- Outer bearing of a transfer switch's lever, and anchor of its toggle spring. It also earths two solenoid frames to the backplate.
- Heights are from the backplate's face. "Out" is along the pivot, from the lever's outer face.
- Pivot: a bush of 8 mm outside diameter at height 28.
- Spring anchor: a 6 mm pin at height -1, through a backplate window 20 mm wide. The enclosure's wall is at -7.5.
- The solenoid frames' faces stand 28.5 mm to either side of the pivot. Each has an M4 thread at height 30, 8.3 mm out.
- The backplate has an M5 thread 21.3 mm out. A control module begins 38 mm out.
- The plungers' link passes at height 39.5.
- Of the spring's 348 N, about 240 N presses the bush toward the wall and 210 N pulls the anchor away from it.
- A hand forcing the lever loads the pivot sideways: 14 N m / 20.4 mm, about 0.7 kN.
- Outdoor box, rainproof but not sealed. 3,000 a year.

Bush and anchor are loaded toward each other, so both sit in one upright sheet. The spring's pull then closes within the steel, and only some 30 N is left for the screws. The sheet is 2 mm S355 and stands 0.3 mm from the lever.

A tongue, 11 mm wide, carries the anchor pin down through the backplate. It is cut from a notch in the foot and ends at height -6.5, 1 mm short of the wall.

Sideways load runs in the plane of the sheet to two bent ears, which lie flat on the solenoid frames. The band that leads to them is 12 mm high: 700 / (12 x 2) = 29 MPa. The ears' bends carry more, as an ear bears on its frame only from 3 mm off the sheet's middle. If one ear took the whole load, that would add 700 x 3 / (12 x 2² / 6) = 263 MPa, 292 MPa in all, against a yield of 355 MPa. The bracket's top is at height 36, 3.5 mm under the plungers' link.

The ears fix the bracket's position, so the foot has a slot, 5.5 mm wide with 3 mm of travel, to meet its thread. Laser cutting and three bends make the shape without a die. Bush and anchor pin are pressed in, and a laser is true to only about 0.1 mm, so their two holes are cut small and reamed to H7 after plating. Zinc plating protects the steel and still conducts to earth.

The model, in build123d:

```python
"""Pivot bracket. The lever's outer bearing, with a tongue for the spring's anchor pin. An ear is screwed to each coil frame, which its foot thus earths.

z = 0 is the backplate's face and y = 0 the pivot's axis. Out is toward -x, from the lever's outer face at x = -71.7."""

from build123d import *

SHEET, BEND_R = 1.5, 1.5
SHAFT_Z = 28
ANCHOR_DROP = 6.5
SOLENOID_X, SOLENOID_Z, SOLENOID_Y = -80, 49, 28.5
YOKE_TAP_R = 19
EAR_HOLE = 4.5
CHEEK_T = 3
INNER_CHEEK_X = -54.2
SOCKET_W = 14.5
OUTER_CHEEK_X = INNER_CHEEK_X - SOCKET_W - CHEEK_T
ANCHOR_Z = -1
ANCHOR_HOLE = 6
BRACKET_T, BRACKET_W, BRACKET_H, BRACKET_SCREW_X, BRACKET_SLOT = 2, 26, SHAFT_Z + 8, -93, (5.5, 3)
BRACKET_X, BRACKET_KNEE, BRACKET_ARM_Z, BRACKET_R = OUTER_CHEEK_X - 0.3 - BRACKET_T, 9, 24, 1
BRACKET_EAR_X, BRACKET_EAR_Z, BRACKET_ARM_Y = SOLENOID_X - 6, SOLENOID_Z - YOKE_TAP_R, 20
BRACKET_TONGUE_W, BRACKET_TONGUE_GAP, BRACKET_WINDOW_X = 2 * (ANCHOR_Z + ANCHOR_DROP), 2, BRACKET_X - 2.7
BUSH_D = 8


def discs(d, places=((0, 0),)):
    with BuildSketch() as sketch:
        with Locations(*places):
            Circle(d / 2)
    return sketch.sketch


def obround(start, end, w):
    with BuildSketch() as sketch:
        SlotCenterPoint((Vector(start) + Vector(end)) / 2, end, w)
    return sketch.sketch


def outline(*corners):
    """A polygon through (x, y), or (x, y, radius) where the corner is rounded."""
    if sum(a[0] * b[1] - a[1] * b[0] for a, b in zip(corners, corners[1:] + corners[:1])) < 0:
        corners = corners[::-1]
    with BuildSketch() as sketch:
        Polygon(*[corner[:2] for corner in corners], align=None)
        for x, y, radius in (corner for corner in corners if len(corner) == 3):
            fillet(sketch.vertices().sort_by_distance((x, y, 0))[0], radius)
    return sketch.sketch


def folded(middle, t=SHEET, r=BEND_R):
    """The section of a sheet of thickness t that is bent along a middle line, with the inside radius r."""
    points = [Vector(p) for p in middle]
    ways = [(b - a).normalized() for a, b in zip(points, points[1:])]
    sides = []
    for side in (1, -1):
        corners = []
        for point, before, after in zip(points, ways[:1] + ways, ways + ways[-1:]):
            corner = point + Vector(0, 0, side).cross(before + after) * (t / 2 / (1 + before.dot(after)))
            turn = side * before.cross(after).Z
            corners.append((corner.X, corner.Y, r if turn > 0 else r + t) if abs(turn) > 1e-6 else (corner.X, corner.Y))
        sides += corners[::side]
    return outline(*sides)


def pad(sketch, start, end, along="z", draft=0, mode=Mode.ADD):
    """Extrudes a sketch from start to end, narrowing by the draft. Along x the sketch is (y, z), along y it is (x, z)."""
    plane, way = {"x": (Plane.YZ, 1), "y": (Plane.XZ, -1), "z": (Plane.XY, 1)}[along]
    with BuildPart() as feature:
        extrude(sketch, amount=abs(end - start), dir=(0, 0, 1), taper=draft)
        if way * (end - start) < 0:
            mirror(about=Plane.XY, mode=Mode.REPLACE)
    add(plane.offset(way * start).location * feature.part, mode=mode)


def pocket(sketch, start, end, along="z", draft=0):
    pad(sketch, start, end, along, draft, Mode.SUBTRACT)


def trim(sketch, start, end, along="z"):
    pad(sketch, start, end, along, mode=Mode.INTERSECT)


def bracket_line():
    t = BRACKET_T / 2
    return (BRACKET_SCREW_X, t), (BRACKET_X + t, t), (BRACKET_X + t, BRACKET_H)


def bracket_arm_line():
    y, t = SOLENOID_Y - BRACKET_T / 2, BRACKET_T / 2
    return (BRACKET_EAR_X, -y), (BRACKET_X + t, -y), (BRACKET_X + t, y), (BRACKET_EAR_X, y)


def bracket_upright():
    y, tongue = BRACKET_ARM_Y, BRACKET_TONGUE_W / 2
    return outline((-tongue, 0), (y, 0), (y, BRACKET_H), (-y, BRACKET_H), (-y, BRACKET_ARM_Z), (-tongue, BRACKET_KNEE, BRACKET_T))


def bracket_corner():
    """What is cut off the foot between its round end and its bend."""
    return outline((BRACKET_SCREW_X, BRACKET_W / 2), (BRACKET_X - 3 * BRACKET_T, BRACKET_ARM_Y), (BRACKET_SCREW_X, BRACKET_ARM_Y))


def bracket_slot():
    w, play = BRACKET_SLOT
    return obround((BRACKET_SCREW_X, -play / 2), (BRACKET_SCREW_X, play / 2), w)


def bracket_window():
    """The notch in the foot from which the tongue is cut."""
    return obround((BRACKET_WINDOW_X, 0), (BRACKET_X + BRACKET_T, 0), BRACKET_TONGUE_W + 2 * BRACKET_TONGUE_GAP)


with BuildPart() as bracket:
    pad(folded(bracket_line(), BRACKET_T, BRACKET_T), -SOLENOID_Y, SOLENOID_Y, "y")
    trim(bracket_upright(), BRACKET_SCREW_X, 0, "x")
    pad(folded(bracket_arm_line(), BRACKET_T, BRACKET_T), BRACKET_ARM_Z, BRACKET_H)
    fillet(bracket.edges().filter_by(Axis.Y).filter_by_position(Axis.X, BRACKET_EAR_X - 0.1, BRACKET_EAR_X + 0.1), BRACKET_R)
    pad(discs(BRACKET_W, [(BRACKET_SCREW_X, 0)]), 0, BRACKET_T)
    pocket(bracket_corner(), 0, BRACKET_T)
    pocket(bracket_slot(), 0, BRACKET_T)
    pocket(bracket_window(), 0, 2 * BRACKET_T + BRACKET_TONGUE_GAP)
    pad(obround((0, ANCHOR_Z), (0, BRACKET_KNEE), BRACKET_TONGUE_W), BRACKET_X, BRACKET_X + BRACKET_T, "x")
    pocket(discs(EAR_HOLE, [(SOLENOID_X, BRACKET_EAR_Z)]), -SOLENOID_Y, SOLENOID_Y, "y")
    pocket(discs(BUSH_D, [(0, SHAFT_Z)]), BRACKET_X, 0, "x")
    pocket(discs(ANCHOR_HOLE, [(0, ANCHOR_Z)]), BRACKET_X, 0, "x")

result = bracket.part
```
